Design the inner frame of a prosthetic thumb, 500 a year, taking the thumb's root pivot as datum. The root has a 2.5 mm pin in two 3.4 mm bushes with 1.05 mm flanges, inside a fork 14.8 mm wide; the tip, 7 mm wide over its bushes, pivots on a 2.49 mm pin, 13.1 mm long under its head, 57 mm ahead and 11.3 mm toward the back, and a 1 mm link passes on each side, with 12.7 mm between them, from a pin 2.5 mm ahead and 11.5 mm toward the back to one in the tip that lies 60 mm ahead, level with the root pivot, when the thumb is straight. A gearmotor 10 mm across, reaching back over the root, drives a screw on an axis 7.8 mm toward the back, with a 10 × 4 mm thrust bearing seated up to 30 mm ahead and a 7 × 2 mm guide bearing ending at 32.5 mm; its nut, 7 mm wide with a 2 mm cross pin, pulls with 290 N at stall and travels 7 mm, and a metal sleeve with a 15 × 18.4 mm bore covers it from 27 to 52 mm ahead. The bore's middle lies 5.7 mm toward the back, and its corners on that side have a radius of 3.1 mm. An M1.6 screw on each side holds the sleeve, 41 mm ahead and 8.2 mm toward the back. From the palm's side, an M3 screw 24.1 mm ahead locks the spacer behind the thrust bearing, and an M2 set screw 18.3 mm ahead locks the gearmotor.

Bearing seats, nut channel and two pivots have to line up, so they are cut in one piece of 7075-T6. The nut rubs on its walls, hence hard anodising. The drawn sizes hold after it; the bores, pin holes and threads are masked, since a coat 0.03 mm thick would close a bore by 0.03 mm.

The motor leaves 2.8 mm above the root pivot's axis. The root arm therefore has a radius of 2.7 mm, with 1 mm of metal round the bushes. The rear is 12.6 mm wide, which fills the fork together with the bush flanges.

The 10 mm bore is open at the back and runs out into a cradle that leads the bearings in. Below it the wall is thicker, 2.2 mm against 1.3 at the sides, for the two locking threads.

Ahead of the bearings the frame narrows to 10.1 mm, with walls of 1.5 mm beside a 7.1 mm channel that the cutter reaches from below. A slot 2.05 mm wide in each wall takes the nut's cross pin and ends the stroke both ways. Small bosses, clear of the links on the back's side, carry the sleeve's screws. The upper edges of the 12.6 mm wide rear have a 0.3 mm chamfer: left sharp, they would reach up to 0.05 mm into the sleeve's rounded corners, between 27 and 32.5 mm ahead. With it they clear the corners by 0.12 mm.

The model, in build123d:

```python
"""Thumb frame."""

import math
from collections import namedtuple
from build123d import *

PLAY = 0.05  # beside each running face
JOINT_PIN = 2.5
LEAD_IN = 0.3  # at the mouths of pin holes, seats, forks and channels
MOTOR_FACE = -8.7
Bearing = namedtuple("Bearing", "bore outside width")
THUMB_THRUST = Bearing(5.0, 10.0, 4.0)  # F5-10M: bears 830 N; the stalled thumb makes 290
GUIDE_BEARING = Bearing(4.0, 7.0, 2.0)
WALL_FRONT = 1.5
SCREW_SHOULDER = -5.0
SEAT_LENGTH = 16.0
SEAT_UNDER = 7.2
MOTOR_SET_Y = MOTOR_FACE - 4.0
SPACER_LOCK = 1.8
SPACER_LOCK_Y = MOTOR_FACE + SPACER_LOCK
NUT_ABOVE = 3.0
NUT_DROP = 4.8
STOP_PIN, STOP_SLOT = (-9.0, 0.7), 2.05  # through the nut's heel; its slots in the frame end the stroke both ways
TIP_LINK = 9.6
CORE_HALF, LINK_T = 2.45, 1.0
CHANNEL_HALF = CORE_HALF + LINK_T + 2 * PLAY
EAR_HALF = CHANNEL_HALF + 1.5
ANCHOR_EYE = 2.3
CHEEK_HALF = 6.5
BUSH_D = 3.4
THUMB_TRAVEL = 35
THUMB_BENT = 7
THUMB_DRIVE = (31.0, 7.8)
TIP_PIVOT, TIP_PULL, THUMB_ANCHOR = (57.0, 11.3), (3.0, -11.2), (2.5, 11.5)
THUMB_SEAT_HALF, THUMB_EAR = 6.3, 3.3
THUMB_LINK_X = THUMB_SEAT_HALF + PLAY
THUMB_HALF = THUMB_LINK_X + LINK_T
SLEEVE_SCREW = (41.0, 8.2)
SLEEVE_BOSS_HALF = THUMB_HALF + 0.1


def turned(point, degrees, about=(0, 0)):
    c, s = math.cos(math.radians(degrees)), math.sin(math.radians(degrees))
    return (about[0] + c * point[0] - s * point[1], about[1] + s * point[0] + c * point[1])


def bearing_of(a, b):
    return math.degrees(math.atan2(b[1] - a[1], b[0] - a[0]))


def belt(*circles):
    """The face inside a belt laid anticlockwise round circles (x, y, r); a negative r is a hollow, 0 a corner."""
    ways = [bearing_of(a, b) - math.degrees(math.acos((a[2] - b[2]) / math.dist(a[:2], b[:2]))) for a, b in zip(circles, circles[1:] + circles[:1])]
    on = lambda c, way: turned((c[2], 0), way, c)
    edges = []
    for k, c in enumerate(circles):
        sweep = (ways[k] - ways[k - 1]) % 360 - 360 * (c[2] < 0)
        if c[2]:
            edges.append(Edge.make_three_point_arc(on(c, ways[k - 1]), on(c, ways[k - 1] + sweep / 2), on(c, ways[k])))
        edges.append(Edge.make_line(on(c, ways[k]), on(circles[(k + 1) % len(circles)], ways[k])))
    return Face(Wire(edges))


def rounded_box(x0, x1, y0, y1, r):
    return belt((x1 - r, y0 + r, r), (x1 - r, y1 - r, r), (x0 + r, y1 - r, r), (x0 + r, y0 + r, r))


def across(face, half, start=None):
    """A side profile (y, z) drawn across the digit, from -half (or start) to half."""
    start = -half if start is None else start
    return Solid.extrude(Plane.YZ.offset(start) * face, (half - start, 0, 0))


def upright(face, z0, z1):
    return Solid.extrude(Plane.XY.offset(z0) * face, (0, 0, z1 - z0))


def rod(a, b, d, end_d=None):
    way = Vector(b) - Vector(a)
    at = Plane(Vector(a), z_dir=way)
    return Solid.make_cylinder(d / 2, way.length, at) if end_d is None else Solid.make_cone(d / 2, end_d / 2, way.length, at)


def cross_hole(at, d, half=15):
    return rod((-half, *at), (half, *at), d)


def sunk_hole(mouth, way, d, depth):
    """A hole with a lead-in at its mouth."""
    r = d / 2
    return Solid.revolve(lathe_profile([(0, -1), (r + LEAD_IN + 1, -1), (r, LEAD_IN), (r, depth), (0, depth)]), 360, Axis.Z).moved(Plane(Vector(mouth), z_dir=Vector(way)).location)


def pin_hole(at, d, half):
    """Across a piece from its face at x = half."""
    return sunk_hole((half, *at), (-1, 0, 0), d, 2 * half + 2)


def slot_lead_in(a, b, out, wide):
    """The chamfers at the mouth of a slot so wide, whose middle runs from a to b."""
    half, along = wide / 2 + LEAD_IN, Vector(b) - Vector(a)
    return Solid.extrude(Plane(Vector(a), x_dir=Vector(out), z_dir=along) * Face(Wire.make_polygon([(-half, 0), (0, -half), (0, half)])), along)


def lathe_profile(points):
    """The half section of a round piece along z, from (radius, z) corners."""
    return Face(Wire.make_polygon([(r, 0, z) for r, z in points]))


def lengthwise_profile(points):
    """The half section of a round piece along y, from (radius, y) corners."""
    return Face(Wire.make_polygon([(r, y, 0) for r, y in points]))


def meeting(a, ra, b, rb, side):
    """Where two circles cross."""
    d = math.dist(a, b)
    return turned((ra, 0), bearing_of(a, b) + side * math.degrees(math.acos((ra * ra + d * d - rb * rb) / (2 * ra * d))), a)


def link_length(pivot, pin, anchor):
    return round(math.dist((pivot[0] + pin[0], pivot[1] + pin[1]), anchor), 1)


def curled(bend, pivot, pin, anchor):
    """A digit bent so far at its root: where the crossed link's pin lies, and how far the outer joint has bent."""
    joint = turned(pivot, -bend)
    at = meeting(joint, math.hypot(*pin), anchor, link_length(pivot, pin, anchor), 1)
    return at, (bearing_of((0, 0), pin) - bearing_of(joint, at) - bend + 180) % 360 - 180


def nut_pin(pull, drive, link):
    """Where the nut's pin stands when its link reaches the point pull."""
    z = drive[1] - NUT_DROP
    return pull[0] - math.sqrt(link**2 - (pull[1] - z) ** 2), z


def tip_bend(bend=THUMB_BENT):
    return curled(bend, TIP_PIVOT, TIP_PULL, THUMB_ANCHOR)[1]


def thumb_nut(bend=THUMB_BENT):
    return nut_pin(turned(TIP_PULL, -tip_bend(bend), TIP_PIVOT), THUMB_DRIVE, TIP_LINK)


def side_at(point, x=0.0):
    return Pos(x, *point)


def drive_seat(drive, thrust, mouth, lead_in=LEAD_IN):
    """The bore for the thrust bearing and what lies behind it, from its mouth; the guide bearing sits in its end wall."""
    r, guide, wall = thrust.outside / 2, GUIDE_BEARING.outside / 2, SCREW_SHOULDER + thrust.width
    outline = [(0, WALL_FRONT + 0.5), (guide, WALL_FRONT + 0.5), (guide, wall + LEAD_IN), (guide + LEAD_IN, wall), (r, wall), (r, mouth + LEAD_IN), (r + lead_in, mouth), (0, mouth)]
    return Solid.revolve(lengthwise_profile(outline), 360, Axis.Y).moved(side_at(drive))


CORNER_D = 3.0


def channel_corners(drive):
    """Reliefs, so that the nut's square heel runs right up to the wall."""
    inset = round(CORNER_D / 2 * math.cos(math.radians(45)), 1)
    return [(hand * (CHANNEL_HALF - inset), drive[0] + WALL_FRONT + inset, drive[1] - SEAT_UNDER) for hand in (1, -1)]


def channel_mouth(drive, end):
    return [(0, y, drive[1] - SEAT_UNDER) for y in (drive[0] + WALL_FRONT + CHANNEL_HALF + 1, end)]


def nut_channel(drive, spine_end):
    y, z = drive[0] + WALL_FRONT, drive[1]
    roof = z + NUT_ABOVE + PLAY
    return [upright(rounded_box(-CHANNEL_HALF, CHANNEL_HALF, y, y + 60, 1.6), z - 7.5, roof), upright(rounded_box(-CHANNEL_HALF, CHANNEL_HALF, spine_end, y + 60, 1.6), z - 7.5, z + 15),
            *(rod(at, (*at[:2], roof), CORNER_D) for at in channel_corners(drive))]


def stop_ends(*nuts):
    """Where the stop pin stands with the nut at these places."""
    return [(y + STOP_PIN[0], z + STOP_PIN[1]) for y, z in nuts]


def stop_slot(ends):
    return across(belt(*((*at, STOP_SLOT / 2) for at in ends)), 9)


SEAT_THREADS = [(SPACER_LOCK_Y, 3), (MOTOR_SET_Y, 2)]


def seat_threads(drive):
    """For the spacer's lock screw and the gearhead's set screw, from below."""
    y, z = drive
    return [rod((0, y + at, z), (0, y + at, z - SEAT_UNDER - 1), d) for at, d in SEAT_THREADS]


THUMB_STOPS = stop_ends(thumb_nut(0), thumb_nut(THUMB_TRAVEL))
KNUCKLE_PIN_LENGTH = 2 * (CHEEK_HALF + PLAY)
THUMB_SEAT_BACK, THUMB_SPINE_Y = THUMB_DRIVE[0] - SEAT_LENGTH, TIP_PIVOT[0] - 5.0
THUMB_ROOT_HUB, SLEEVE_BOSS, THUMB_CRADLE = 2.7, 2.2, 4.0

y, z = THUMB_DRIVE
top, low, arm = z + THUMB_SEAT_HALF, z - SEAT_UNDER, THUMB_ROOT_HUB
side = belt((0, 0, arm), (THUMB_SEAT_BACK - 5, 0, arm), (THUMB_SEAT_BACK + 1.5, low - 4, -4), (45, low + 2, 2), (51.5, 5.2, -3.1), (*TIP_PIVOT, THUMB_EAR), (THUMB_SEAT_BACK, top, 0), (THUMB_SEAT_BACK - 3.2, arm + 3.2, -3.1))
with BuildPart() as frame:
    add(across(side, THUMB_SEAT_HALF))
    front = Face(Wire.make_polygon([(y + WALL_FRONT, -20), (70, -20), (70, 20), (y + WALL_FRONT, 20)]))
    add([across(front, 9, EAR_HALF), across(front, -EAR_HALF, -9)], mode=Mode.SUBTRACT)
    chamfer([e for e in frame.edges() if abs((e @ 0.5).X) > THUMB_SEAT_HALF - 0.01 and (e @ 0.5).Z > top], 0.3)  # the rear's upper edges clear the sleeve's rounded corners
    add([cross_hole(SLEEVE_SCREW, 2 * SLEEVE_BOSS, SLEEVE_BOSS_HALF), cross_hole(TIP_PIVOT, 2 * ANCHOR_EYE, KNUCKLE_PIN_LENGTH / 2)])
    add(nut_channel(THUMB_DRIVE, THUMB_SPINE_Y), mode=Mode.SUBTRACT)
    add(slot_lead_in(*channel_mouth(THUMB_DRIVE, THUMB_SPINE_Y), (0, 0, -1), 2 * CHANNEL_HALF), mode=Mode.SUBTRACT)
    add(drive_seat(THUMB_DRIVE, THUMB_THRUST, -SEAT_LENGTH - THUMB_CRADLE, 0), mode=Mode.SUBTRACT)  # the cradle behind the seat leads the bearings in
    add([pin_hole((0, 0), BUSH_D, THUMB_SEAT_HALF), pin_hole(TIP_PIVOT, JOINT_PIN, KNUCKLE_PIN_LENGTH / 2), cross_hole(SLEEVE_SCREW, 1.6)], mode=Mode.SUBTRACT)
    add([*seat_threads(THUMB_DRIVE), stop_slot(THUMB_STOPS)], mode=Mode.SUBTRACT)

result = frame.part
```
